A rover's cutting unit moves up and down a fixed round column to set the grass height. This part is the slide. Heights are from the top of the unit's base plate, on which it stands.

- The column is 40 mm in diameter. Plain bushes, 40 x 44 mm, are available in lengths of 30 and 10 mm.
- Travel is 40 mm. At the lowest setting the column ends 21 mm above the plate. At the highest, the column's head is 110.5 mm above it.
- Four M5 screws come up through the plate on a 54 mm circle, at 45 degrees to front and sides.
- Two M8 dog-point screws enter from the front, at 37 and 93, to lock and to guide.
- One hand, pushing up to 157 mm from the column's axis, must move it without jamming.
- The unit's cover leaves a 67 mm opening round it.
- Wet clippings and dust; 200 a year.

Jamming decides the length. A slide moves freely if the push is nearer than span / (2 x friction). At 109 mm long, with a bush at each end, the guided span at the lowest setting is 109 - 21 = 88 mm. With friction of 0.2 that allows 220 mm, against the 157 mm asked.

The 30 mm bush goes at the bottom, where the column leaves part of it uncovered, and the 10 mm one at the top. Both M8 threads then fall between the bushes and don't cut them.

The outside is 64 mm and the bore 44 mm. The 10 mm wall gives the M8 screws full thread and puts the 54 mm screw circle at its middle.

It is bored from thick 6061-T6 tube in one chucking, so both bushes line up, and drilled in a jig. Black anodising protects it; the bore is masked to keep the press fit.

The part in CadQuery (millimetres):

```python
"""Sleeve."""

import cadquery as cq

COWL_Z = 108
LOCK_SCREW_Z = 160
PLATE_T = 4
SHIELD_SKIN = 3
SHIELD_POST = 14
GUIDE_Z = 216
SLEEVE_D, SLEEVE_TOP = 64, 232
SLEEVE_BORE = 44
SLEEVE_PCD = 54
MOTOR_PLATE_Z = COWL_Z - SHIELD_SKIN + SHIELD_POST
MOTOR_PLATE_TOP = MOTOR_PLATE_Z + PLATE_T
SLEEVE_L = SLEEVE_TOP - MOTOR_PLATE_TOP

PITCH = {5: 0.8}  # ISO metric coarse

# a plain sleeve with chamfered ends
sleeve = (
    cq.Workplane("XY")
    .circle(SLEEVE_D / 2)
    .circle(SLEEVE_BORE / 2)
    .extrude(SLEEVE_L)
    .faces("|Z")
    .edges()
    .chamfer(0.8)
)

# blind tapped holes, drilled three pitches deeper than their thread
sleeve = (
    sleeve.copyWorkplane(cq.Workplane("XY"))
    .polarArray(SLEEVE_PCD / 2, 45, 360, 4)
    .circle(5 / 2)
    .cutBlind(14)
    .copyWorkplane(cq.Workplane("XY"))
    .polarArray(SLEEVE_PCD / 2, 45, 360, 4)
    .circle((5 - PITCH[5]) / 2)
    .cutBlind(14 + 3 * PITCH[5])
)

# lock screw and guide holes, through the wall on the -Y side
result = (
    sleeve.copyWorkplane(cq.Workplane("XZ", origin=(0, -SLEEVE_D / 2 - 1, 0)))
    .pushPoints([(0, z - MOTOR_PLATE_TOP) for z in (LOCK_SCREW_Z, GUIDE_Z)])
    .circle(8 / 2)
    .cutBlind(-(16 + 1))
)
```
